We need the long side member for the frame of an extendable dining table, 1,200 a year, for indoor use. Its inner face carries two 800 mm drawer slides, 53 mm high, end to end at mid-height. Their front ends lie 805 mm either side of the member's middle, and each takes M5 screws 37, 101, 357 and 741 mm back from its front end. Cross members 40 mm wide are welded on top at 436.5 mm from the middle; plates 120 mm wide at 550 mm and flats 60 mm wide at 735 mm are welded underneath. A person leaning on an extended leaf bends the member with up to 235 Nm in the vertical plane. There is room for 70 mm of depth, 25 mm of width and 860 mm either way from the middle.

The member is a beam and also a straight mounting face, so I take stock S235 box tube, 60 × 20 × 1.5 mm, sawn to 1,620 mm. With 3 mm corners its side has 54 mm of flat, which just backs the 53 mm slide. The length runs 5 mm past each slide's front end. Upright, the section has about 3.1 cm³, so 235 Nm gives 76 MPa, a third of yield.

A 1.5 mm wall holds less than two turns of M5, so the screws go into rivet nuts. Their eight 7.2 mm holes are drilled in the inner wall only, at 64, 448, 704 and 768 mm either side of the middle. They lie at mid-height, where bending stress is nil. The holes allow for powder coat, which brings them to about 7.04 mm. The ends stay square and open for bought plugs.

The model, in CadQuery:

```python
"""Rail."""

import cadquery as cq

TUBE, WALL, CORNER = 20, 1.5, 3  # the tube's narrow side, wall and outer corner radius
RAIL_L, RAIL_H = 1620, 60
SLIDE_X = 805
FIXED_HOLES = (37, 101, 357, 741)
RIVET_HOLE = 7.2


def rounded_bar(length, w, h, radius):
    return cq.Workplane("XY").box(length, w, h).edges("|X").fillet(radius)


rail = rounded_bar(RAIL_L, TUBE, RAIL_H, CORNER).cut(
    rounded_bar(RAIL_L, TUBE - 2 * WALL, RAIL_H - 2 * WALL, CORNER - WALL)
)

# for the slides' rivet nuts, in the inner wall
rivet_holes = (
    cq.Workplane("XZ")
    .pushPoints([(end * (SLIDE_X - x), 0) for end in (1, -1) for x in FIXED_HOLES])
    .circle(RIVET_HOLE / 2)
    .extrude(TUBE)
)

result = rail.cut(rivet_holes)
```
